The front of a robot's winch box is open, so that rope drums can be reached. The two side plates need one tie across that opening.

Their inner faces are 98 mm each side of the middle plane. Each has two holes for M5 screws, 100 mm in front of the swivel axis, at heights of 770 and 800 mm above the floor. The plates are 12 mm thick and their front edges are at 105 mm. An earth lug with an M4 screw must find a place on the tie's upper edge, 58 mm from the middle towards the near side.

When the base starts or stops hard, it twists the box with 100 N·m. The rear wall is 220 mm behind the tie, so count on 450 N across the front. Cover no more than 100 mm of the opening's height. We need a single piece a year.

A plain bar between the side plates does this: 196 mm long, milled from 6061 plate, with threads in its edges drilled in a jig.

The screw line lies 5 mm behind the front edges. A 10 mm thickness puts the threads in the middle of the tie and its face flush with the edges. It also leaves 2.5 mm of metal each side of an M5.

It stands from 755 to 843 mm, so 88 mm of the opening is covered. The 450 N is small for the section: 450/(88 × 10) = 0.5 MPa in tension or compression along the bar. What matters is square ends that seat flat on the side plates, and four M5 threads 15 mm deep, three diameters in aluminium.

One M4 thread in the upper edge takes the earth lug. The tie is anodised, so the lug has to bite through to metal.

The part in CadQuery (millimetres):

```python
"""Tie plate. Its x runs across the box from the middle plane, minus towards the near side, and its y is the height above the floor.
Its z points forward from the back face, which stands 95 mm in front of the swivel axis."""

import cadquery as cq

THREAD_PITCH = {3: 0.5, 4: 0.7, 5: 0.8, 6: 1, 8: 1.25}
BOX_HALF = 98
WALL_T = 10
TIE_PLATE_Z, TIE_SCREWS_Z = (755, 843), (770, 800)
BOND_Y = -58


def tap_depths(d):
    """Thread and drill depth of a blind tapped hole."""
    return 3 * d, 3 * d + 3 * THREAD_PITCH[d]


def tapped(body, places, d):
    """Blind tapped holes, each a point and the way that it goes in: the thread, and the tap drill beyond it."""
    thread, drill = tap_depths(d)
    for at, way in places:
        plane = cq.Plane(origin=at, normal=way)
        body = body.cut(cq.Workplane(plane).circle(d / 2).extrude(thread))
        body = body.cut(cq.Workplane(plane).circle((d - THREAD_PITCH[d]) / 2).extrude(drill))
    return body


TIE_EDGE_HOLES = [((s * BOX_HALF, z, WALL_T / 2), (-s, 0, 0)) for s in (-1, 1) for z in TIE_SCREWS_Z]
TIE_BOND_HOLE = [((BOND_Y, TIE_PLATE_Z[1], WALL_T / 2), (0, -1, 0))]

part = cq.Workplane("XY", origin=(0, sum(TIE_PLATE_Z) / 2, 0)).box(
    2 * BOX_HALF, TIE_PLATE_Z[1] - TIE_PLATE_Z[0], WALL_T, centered=(True, True, False)
)
part = tapped(part, TIE_EDGE_HOLES, 5)
part = tapped(part, TIE_BOND_HOLE, 4)

result = part
```
